In the base of a delivery robot, each suspension rocker swings in a support that stands between the chassis pan and the deck above it. 600 supports are needed a year.

Datum: centre of the support's foot, on the pan.

- The deck's underside is 176 mm up. An M8 screw comes down through it on the centre line.
- The pan offers two M6 screws from below at (7, −20) and (−7, 20), and two 6 mm spring pins at (−7, −20) and (7, 20), standing 7 mm proud; x runs along the robot, y across.
- The rocker is 26 wide and 25 high. It swings up to 3.6 degrees each way on a 12 mm pin across the robot, 50.5 mm up.
- The pin runs in two bought flanged bushes: outside diameter 14, length 12, flange 20 × 1.
- Load: the rocker carries the robot, so its pin pushes the support up with 440 N, with a sideways tipping moment of 26 N m.
- A battery tray passes 29 mm from the centre on one side.
- On the other side electrical units stand on the pan, up to 100 mm high and as near as 27.5 mm to the centre. More hang 32 mm down from the deck, as near as 14 mm.

The tipping moment decides the shape. Held at the foot alone, the support would lever on its two screws. Reaching up to the deck, it turns 26 N m into a pair of forces of 26 / 0.176 = 150 N.

It is a fork with a leg on each side of the rocker, milled from aluminium plate lying on its side, so that the whole outline is cut in one set-up.

- The slot is 28.2 wide: the rocker, two 1 mm flanges and 0.2 mm of play.
- The legs are 11.9 thick and hold the bushes over nearly their full length. At 52 mm overall the fork clears the battery tray by 3 mm, and the nearest unit on the pan by 1.5 mm.
- The slot ends 73 mm up, 10 mm above the level rocker, with 10 mm corner radii.
- Above the legs it narrows to a neck of 20 × 30, which clears the units under the deck by 4 mm. There 150 N bends it with about 6 MPa.

Both 14 mm bores are reamed in line in a jig, as a skewed pin would bind. Blind M6 and M8 threads and two 12 mm deep pin holes finish the ends.

The model, in build123d:

```python
"""Pivot fork. Straddles a rocker. It is pinned to the pan and screwed to the deck, which together take the wheel's overhang of 26 N m"""

from build123d import *

UP, DOWN, FORE, AFT, NEAR, FAR = (Vector(v) for v in [(0, 0, 1), (0, 0, -1), (-1, 0, 0), (1, 0, 0), (0, -1, 0), (0, 1, 0)])
BOTH = (-1, 1)
PAN_T = 5
PAN_Z = 60
WELL_TOP = PAN_Z + PAN_T
DECK_Z = 241  # the deck's underside, above the floor
ROCKER_W = 26
ROCKER_T = 25
CASTER_H = 103
PIVOT_Z = CASTER_H + ROCKER_T / 2
ROCKER_FILLET = 10
BUSH_D = 14
BUSH_FLANGE = (20, 1)
FORK_W, FORK_T, FORK_NECK, FORK_SLOT_H, FORK_SHOULDER = 52, 30, 20, 73, 84
FORK_SLOT = ROCKER_W + 2 * BUSH_FLANGE[1] + 0.2
FORK_SCREWS, FORK_PINS = ([(k * j * 7, j * 20) for j in BOTH] for k in BOTH)
SPRING_PIN_D = 6
SPRING_PIN_L = 12


def facing(point, way):
    """A place whose z axis points the given way: for a screw, toward its head."""
    return Location(Plane(origin=point, z_dir=way))


def at(points, z, way=UP):
    return [facing((x, y, z), way) for x, y in points]


def pierce(places, d, depth=12):
    """Round holes through a wall at each place."""
    with Locations(*places):
        Cylinder(d / 2, 2 * depth, mode=Mode.SUBTRACT)


def turned(*profile):
    """Revolves an outline of (radius, z) about z."""
    with BuildSketch(Plane.XZ) as outline:
        Polygon(*profile, align=None)
    revolve(outline.sketch, Axis.Z)


def thread_depth(d):
    return 2.5 * d


def tap_drill(d):
    return {3: 2.5, 4: 3.3, 6: 5, 8: 6.8}[d]


def drill_depth(d):
    return thread_depth(d) + 4


def tapped_hole(d):
    """A blind tapped hole that runs up from z = 0."""
    core = tap_drill(d) / 2
    with BuildPart() as hole:
        turned((0, 0), (d / 2 + 0.5, 0), (d / 2, 0.5), (d / 2, thread_depth(d)), (core, thread_depth(d)), (core, drill_depth(d)), (0, drill_depth(d) + core * 0.6))
    return hole.part


def drilled_hole(d, depth):
    """A blind hole that runs up from z = 0 and ends in the drill's point."""
    with BuildPart() as hole:
        turned((0, 0), (d / 2, 0), (d / 2, depth), (0, depth + 0.3 * d))
    return hole.part


def tap(places, d):
    """Blind tapped holes, each along the z of its place."""
    hole = tapped_hole(d)
    with Locations(*places):
        add(hole, mode=Mode.SUBTRACT)


FORK_H, FORK_PIVOT = DECK_Z - WELL_TOP, facing((0, 0, PIVOT_Z - WELL_TOP), FAR)


def fork_plan():
    """Across the robot and upward."""
    half = [(FORK_SLOT / 2, FORK_SLOT_H), (FORK_SLOT / 2, 0), (FORK_W / 2, 0), (FORK_W / 2, FORK_SHOULDER),
            (FORK_NECK / 2, FORK_SHOULDER + (FORK_W - FORK_NECK) / 2), (FORK_NECK / 2, FORK_H)]
    with BuildSketch() as plan:
        Polygon(*half, *[(-y, z) for y, z in half[::-1]], align=None)
        fillet([v for v in plan.vertices() if 0 < v.Y < FORK_H], ROCKER_FILLET)
    return plan.sketch


pin_hole = drilled_hole(SPRING_PIN_D, SPRING_PIN_L)
with BuildPart() as fork:
    extrude(Plane.YZ * fork_plan(), amount=FORK_T / 2, both=True)
    pierce([FORK_PIVOT], BUSH_D, FORK_W)
    tap(at(FORK_SCREWS, 0), 6)
    tap(at([(0, 0)], FORK_H, DOWN), 8)
    with Locations(*FORK_PINS):
        add(pin_hole, mode=Mode.SUBTRACT)

result = fork.part
```
